The outer half of the left thigh closes a toy robot's leg over its hip and knee joints. Measure from the hip axis on the seam with the inner half: x outward, y rearward, z up.

The hip rod ends in a 4.8 mm round that reaches x 6. A clip 9 mm across sits on it between x 0.05 and 0.85 and must not come off. The knee pin, 3 mm thick, lies at z −58 and reaches x 20; the boot's knuckle on it extends to x 14 and turns 8 degrees each way. A link 12 mm wide, 17 at its foot, moves up and down the rear, centred on the seam.

A cover plate hides the outside. It has two tabs, 6 mm wide, at z −21 and y −12.2 and 15.0, whose barbs catch at x 9.4. Its two pegs, 5.5 mm thick at their tips, enter the screw wells as far as x 11.

Two 2.6 mm screws hold the halves together. They bite in posts of the inner half, 5.2 mm thick, at y −5, z −30 and at y 5, z −12, which end at x −6.8 and x 1.2.

A push on the robot puts 35 N on the knee, fore and aft. The boot's knee hub, a disc 19.1 mm across, stands at y 14.5, z −58, from x 24.5 to x 30.5, and turns with the knuckle; the boot's top lies at z −62.5. Only these and the cover plate limit the outside. We build 100,000 robots a year, with one of these each.

Two joints have to be held from one side, and the face that shows must stay clean. I mould the half in ABS with 1.6 mm walls. A 9 mm boss at the hip stops at x 1.1, just outside the clip, so the clip has no room to tilt out of its groove once the thigh is shut. The boss is bored about 5 mm and steadies the last 4.9 mm of the rod.

At the knee a lug runs down outside the boot's knuckle, from x 14.3, and holds the pin in a bore 6 mm deep, which ends at x 20.3 and is 3.05 wide there. The rear edge is cut away for the link, wider at its foot than at its top.

The two screw wells open outward, because the cover plate hides them. Windows beside them let the plate's tabs in, and a rib behind each window gives the barb an edge to catch at x 9.4.

The model, in FreeCAD:

```python
"""Left thigh outer. Here x runs rearward, y up and z outward from the seam; the hip axis is at x 0, y 176. The pad is the cover plate."""

import FreeCAD as App
import Part
from FreeCAD import Vector
from math import atan2, copysign, cos, degrees, hypot, pi, radians, sin, tan

WALL = 1.6
DRAFT = 1.5
LEAST = 0.6
RIB = 1.0
SECTIONS = 16
BOSS_D = 5.2
SOCKET_H = 1.2
WELL_D = 5.6
WELL_FLOOR = 2.8
CLEAR_D = 2.9
RUN = 0.15
LEAD_IN = 0.4
BOOT_X, THIGH_X = 57, 51  # the seams of boot and thigh
HIP_Z, KNEE_Z = 176, 118
KNEE_HUB = (14.5, KNEE_Z)
KNEE_HUB_R = 9.5
KNUCKLE_W = 8
KNEE_PIN_D = 3
LINK_W = 12
LINK_FOOT_W = 17
THIGH = [(125, -28, 26, 23, 24.5), (140, -26, 27, 20.5, 25), (152, -22.5, 27, 18, 24.5), (160, -19.5, 27, 16.3, 18.5), (172, -14.5, 27, 13.7, 17.5),
         (184, -9, 26, 10.5, 17.5), (190, -4, 22, 7.5, 17), (193.5, 3, 15, 3.5, 15.5)]
THIGH_SCREWS = [(-5, 146, 8), (5, 164)]  # under the pad
PAD = [(-17, 137, 8), (11, 137, 9), (22, 186, 9), (-4, 186, 10)]
PAD_TAB_Z, PAD_CATCH = 155, 9.4  # the pad's two snap tabs
HIP_ROD_D, HIP_BOSS_D = 4.8, 9  # the rods are hexagons where they drive and round where they run
HIP_GROOVE = 0.8


def turned(profile, at=(0, 0, 0)):
    """A solid of revolution about z from corners (r, h)."""
    points = [Vector(r, 0, h) for r, h in profile]
    face = Part.Face(Part.makePolygon(points + points[:1]))
    return face.revolve(Vector(0, 0, 0), Vector(0, 0, 1), 360).translated(Vector(*at))


def peg(u, v, d, z0, z1, draft=LEAST):
    """A round post or core pin, d across at z0, that narrows toward z1; a negative draft widens it."""
    base, way, high = Vector(u, v, z0), Vector(0, 0, copysign(1, z1 - z0)), abs(z1 - z0)
    if not draft:
        return Part.makeCylinder(d / 2, high, base, way)
    return Part.makeCone(d / 2, d / 2 - high * tan(radians(draft)), high, base, way)


def bore(u, v, d, bottom, mouth, land=0.0):
    """A cored hole: d across over `land` from its bottom, then opening with draft toward its mouth."""
    start = bottom + copysign(land, mouth - bottom)
    hole = peg(u, v, d, start, mouth, -LEAST)
    return hole.fuse(peg(u, v, d, bottom, start, 0)) if land else hole


def funnel(u, v, d, mouth, way, size=LEAD_IN):
    """The lead-in of a hole of d whose mouth opens toward `way` along z."""
    return peg(u, v, d - 0.2, mouth - way * (size + 0.1), mouth + way * 0.1, -45)


def outline(corners, inset=0.0, z=0.0):
    """A closed wire through corners (u, v) or (u, v, radius), moved inward by inset."""
    spots = [Vector(c[0], c[1], z) for c in corners]
    hand = copysign(1, sum(a.x * b.y - b.x * a.y for a, b in zip(spots, spots[1:] + spots[:1])))
    bends = []
    for k, corner in enumerate(corners):
        come = (spots[k] - spots[k - 1]).normalize()
        go = (spots[(k + 1) % len(spots)] - spots[k]).normalize()
        turn = atan2(come.cross(go).z, come.dot(go))
        left = Vector(-come.y - go.y, come.x + go.x, 0).normalize()
        spot = spots[k] + left * (hand * inset / cos(turn / 2))
        if len(corner) > 2 and corner[2]:
            r = max(corner[2] - inset * hand * copysign(1, turn), 0.2)
            run = r * tan(abs(turn) / 2)
            bends.append((spot - come * run, spot + left * copysign(r / cos(turn / 2) - r, turn), spot + go * run))
        else:
            bends.append((spot,))
    edges = []
    for bend, following in zip(bends, bends[1:] + bends[:1]):
        if len(bend) > 1:
            edges.append(Part.Arc(*bend).toShape())
        if (following[0] - bend[-1]).Length > 1e-6:
            edges.append(Part.makeLine(bend[-1], following[0]))
    return Part.Wire(edges)


def slab(corners, z0, z1, draft=1.0):
    """An outline at z0, drawn to z1 with draft; a negative draft widens it."""
    return Part.makeLoft([outline(corners, 0, z0), outline(corners, abs(z1 - z0) * tan(radians(draft)), z1)], True, True)


def oblong(u0, u1, v0, v1):
    return [(u0, v0), (u1, v0), (u1, v1), (u0, v1)]


def polar(r, angle):
    return r * cos(radians(angle)), r * sin(radians(angle))


def bisect(levels, v):
    """How many of the rising levels do not exceed v."""
    return sum(level <= v for level in levels)


def flow(rows, count):
    """Rows at even steps on curves that pass through the given ones and never overshoot them."""
    steps = [hypot(b[0] - a[0], max(abs(q - p) for p, q in zip(a[1:4], b[1:4]))) for a, b in zip(rows, rows[1:])]
    rates = [[(q - p) / h for p, q in zip(a, b)] for a, b, h in zip(rows, rows[1:], steps)]
    slopes = [rates[0], *([2 * p * q / (p + q) if p * q > 0 else 0 for p, q in zip(a, b)] for a, b in zip(rates, rates[1:])), rates[-1]]
    out = []
    for i in range(count):
        s, k = i * sum(steps) / (count - 1), 0
        while k < len(steps) - 1 and s > steps[k]:
            s, k = s - steps[k], k + 1
        t, h = s / steps[k], steps[k]
        out.append([(1 + 2 * t) * (1 - t) ** 2 * a + t * (1 - t) ** 2 * h * p + t * t * (3 - 2 * t) * b + t * t * (t - 1) * h * q
                    for a, b, p, q in zip(rows[k], rows[k + 1], slopes[k], slopes[k + 1])])
    return out


def inset_rows(rows, inset):
    """The rows of the surface that lies `inset` inside the given one."""
    fine = flow(rows, 200)
    levels, out = [r[0] for r in fine], []

    def row_at(v):
        k = min(max(bisect(levels, v), 1), len(fine) - 1)
        share = min(max((v - levels[k - 1]) / (levels[k] - levels[k - 1]), 0), 1)
        return [p + (q - p) * share for p, q in zip(fine[k - 1], fine[k])]

    for k in range(41):
        v = levels[0] + inset + (levels[-1] - levels[0] - 2 * inset) * (1 - cos(k * pi / 40)) / 2
        near = [(row_at(v + along), out_of) for along, out_of in (polar(inset, a) for a in range(10, 171, 5))]
        low, high, top = (min(sign * r[i] - d for r, d in near) for i, sign in ((1, -1), (2, 1), (3, 1)))
        out.append((v, -low, high, top, *row_at(v)[4:]))
    return [r for r in out if r[3] > 0.8 and r[2] - r[1] > 2]


def spline(points, start, end):
    """A smooth cubic through points at parameters 0, 1, 2..., with the given derivatives at its ends."""
    last = len(points) - 1
    shares, slopes = [0.0], [start]
    for k in range(1, last):
        shares.append(1 / (4 - shares[-1]))
        slopes.append(((points[k + 1] - points[k - 1]) * 3 - slopes[-1]) * shares[-1])
    slopes.append(end)
    for k in range(last - 1, 0, -1):
        slopes[k] = slopes[k] - slopes[k + 1] * shares[k]
    after = [p + s * (1 / 3) for p, s in zip(points, slopes)]
    before = [p - s * (1 / 3) for p, s in zip(points, slopes)]
    poles = [points[0], after[0], *(after[k] * 2 - before[k + 1] for k in range(1, last)), before[-1], points[-1]]
    curve = Part.BSplineCurve()
    curve.buildFromPolesMultsKnots(poles, [4] + [1] * (last - 1) + [4], [float(k) for k in range(last + 1)], False, 3)
    return curve.toShape()


def arch(v, u0, u1, top, full, crest, lean, tilt):
    """A section from the parting over to the parting: full = 2 is an ellipse, 5 nearly square; crest is where it peaks."""
    peak, fine = u0 + (u1 - u0) * crest, []
    for k in range(241):
        c, rise = cos(k * pi / 240), abs(sin(k * pi / 240)) ** (2 / full) if 0 < k < 240 else 0
        half = u1 - peak if c > 0 else peak - u0
        fine.append(Vector(peak + (half - min(lean * top, half / 2) * rise) * copysign(abs(c) ** (2 / full), c), v + tilt * top * rise, top * rise))
    run = [0.0]
    for a, b in zip(fine, fine[1:]):
        run.append(run[-1] + (b - a).Length)
    points = [fine[0]]
    for k in range(1, 14):
        s = run[-1] * k / 14
        i = bisect(run, s) - 1
        points.append(fine[i] + (fine[i + 1] - fine[i]) * ((s - run[i]) / (run[i + 1] - run[i])))
    points.append(fine[-1])
    ways = [Vector(-lean, way * tilt, way).normalize() * (run[-1] / 14) for way in (1, -1)]
    return spline(points, *ways)


def body(rows, inset=0.0):
    """Half of a sculpted solid through rows (v, u0, u1, height, fullness, crest), with draft all round."""
    rows = flow(inset_rows(rows, inset) if inset else rows, SECTIONS)
    slope, arches = tan(radians(DRAFT)), []
    for k, row in enumerate(rows):
        a, b = rows[max(k - 1, 0)], rows[min(k + 1, SECTIONS - 1)]
        steep = min(hypot(1, max(abs(b[1] - a[1]), abs(b[2] - a[2])) / (b[0] - a[0])), 3)
        arches.append(arch(*row, slope * steep, slope * (1 - 2 * (row[0] - rows[0][0]) / (rows[-1][0] - rows[0][0]))))
    skin = Part.makeLoft([Part.Wire([a]) for a in arches], False, False, False, 8).Faces[0]
    edges = sorted(skin.Edges, key=lambda e: e.CenterOfMass.z)
    rims, ends = edges[:2], edges[2:]
    chords = [Part.makeLine(e.Vertexes[0].Point, e.Vertexes[-1].Point) for e in ends]
    base = Part.Face(Part.Wire([rims[0], chords[0], rims[1], chords[1]]))
    shell = Part.Shell([skin, base, *(Part.Face(Part.Wire([e, c])) for e, c in zip(ends, chords))])
    shell.sewShape()
    return Part.Solid(shell)


def rib(u0, u1, v0, v1, tip):
    """A rib that grows from the shell's wall down to `tip`."""
    return slab(oblong(u0, u1, v0, v1), tip, 60, -LEAST)


def sunk(spots):
    """Screws' places as (u, v, how far the joint lies past the parting)."""
    return [(*spot, 0)[:3] for spot in spots]


def screwed(outside, room, spots):
    """Screw posts with wells for the heads, each with a chamfered socket."""
    r = BOSS_D / 2
    socket = [(0, -1), (r + 0.1 + LEAD_IN, -1), (r + 0.1 + LEAD_IN, 0), (r + 0.1, LEAD_IN), (r + 0.1, SOCKET_H), (0, SOCKET_H)]
    for u, v, past in sunk(spots):
        if past:  # stock past the parting, and the room around the post that is left of it
            outside = outside.fuse(peg(u, v, WELL_D + 5, -past - 1, 0.5, 0))
            room = room.fuse(peg(u, v, WELL_D + 7, -past - 2, 0.5, 0))
    for u, v, past in sunk(spots):
        room = room.cut(peg(u, v, WELL_D + 2.2, -max(past, 1), 60, -LEAST))
    room = room.multiFuse([turned(socket, (u, v, -past)) for u, v, past in sunk(spots)])
    for u, v, past in sunk(spots):
        outside = outside.cut(peg(u, v, WELL_D, WELL_FLOOR - past, 60, -LEAST))
        outside = outside.cut(peg(u, v, CLEAR_D, 1 - past, 4 - past, 0))
    return outside, room


def thigh_rows():
    return [(v, front, back, out, 2.7, 0.5) for v, front, back, out, inner in THIGH]


def pad_tab_frames():
    """A frame on each long edge of the pad; x points away from it."""
    for a, b in ((PAD[3], PAD[0]), (PAD[1], PAD[2])):
        share = (PAD_TAB_Z - a[1]) / (b[1] - a[1])
        yield App.Placement(Vector(a[0] + share * (b[0] - a[0]), PAD_TAB_Z, 0),
                            App.Rotation(Vector(0, 0, 1), degrees(atan2(b[1] - a[1], b[0] - a[0])) - 90))


def thigh_forms():
    """The outside and the room within it. The lug lies beside the shin's knuckle."""
    rows = thigh_rows()
    hem, drawn_on = rows[0][0], [(KNEE_Z - 10, *rows[0][1:]), *rows]
    knuckle = BOOT_X - THIGH_X + KNUCKLE_W + 0.3
    lug = [(-17, KNEE_Z - 1, 3.5), (3.3, KNEE_Z - 3.7, 3), (3.3, hem + 2), (-17, hem + 2)]
    inside = [(-40, hem - 0.5), (-15.5, hem - 0.5), (-15.5, KNEE_Z + 0.3, 2), (-2.8, KNEE_Z - 1.4, 0.5), (-2.8, KNEE_Z + 3.2), (1.8, KNEE_Z + 3.2), (1.8, hem - 0.5), (40, hem - 0.5), (40, 200), (-40, 200)]

    outside = body(rows).fuse(body(drawn_on, 0.4).common(slab(lug, 0, 40, LEAST)))
    outside = outside.cut(peg(*KNEE_HUB, 2 * KNEE_HUB_R + 4.5, 12, 40, -1).cut(slab(oblong(-20, 3.4, 100, 140), -1, 50, LEAST)))

    room = body(drawn_on, WALL).common(slab(inside, -1, 40, LEAST))
    room = room.fuse(slab(oblong(-18.5, 4.8, KNEE_Z - 6, hem + 3), 0, knuckle, LEAST))
    room = room.multiFuse([slab(oblong(20, 32, 164, 184), 0, LINK_W / 2 + 0.4), slab(oblong(20, 32, 120, 136), 0, LINK_FOOT_W / 2 + 0.4)])
    room = room.cut(peg(0, HIP_Z, HIP_BOSS_D, HIP_GROOVE + 0.3, 60, -LEAST))
    for u in (-3.2, 1.9):
        room = room.cut(rib(u, u + RIB, KNEE_Z + 2, 141, knuckle + 0.2))
    # windows for the pad's tabs, and the ribs that their barbs catch on
    for frame in pad_tab_frames():
        room = room.cut(rib(-0.5, 1.6, -3, 3, PAD_CATCH).transformed(frame.toMatrix()))
    for frame in pad_tab_frames():
        room = room.fuse(slab(oblong(-2.1, 0.35, -3.6, 3.6), 1, 19, LEAST).transformed(frame.toMatrix()))
    room = room.fuse(bore(0, KNEE_Z, KNEE_PIN_D + 0.05, 20.3, 0))
    room = room.fuse(bore(0, HIP_Z, HIP_ROD_D + RUN, 9.5, 0, 3))
    room = room.fuse(funnel(0, HIP_Z, HIP_ROD_D + RUN + 0.1, HIP_GROOVE + 0.3, -1))
    return screwed(outside, room, THIGH_SCREWS)


outside, room = thigh_forms()
moulding = outside.cut(room).removeSplitter()

result = moulding
Part.show(result)
```
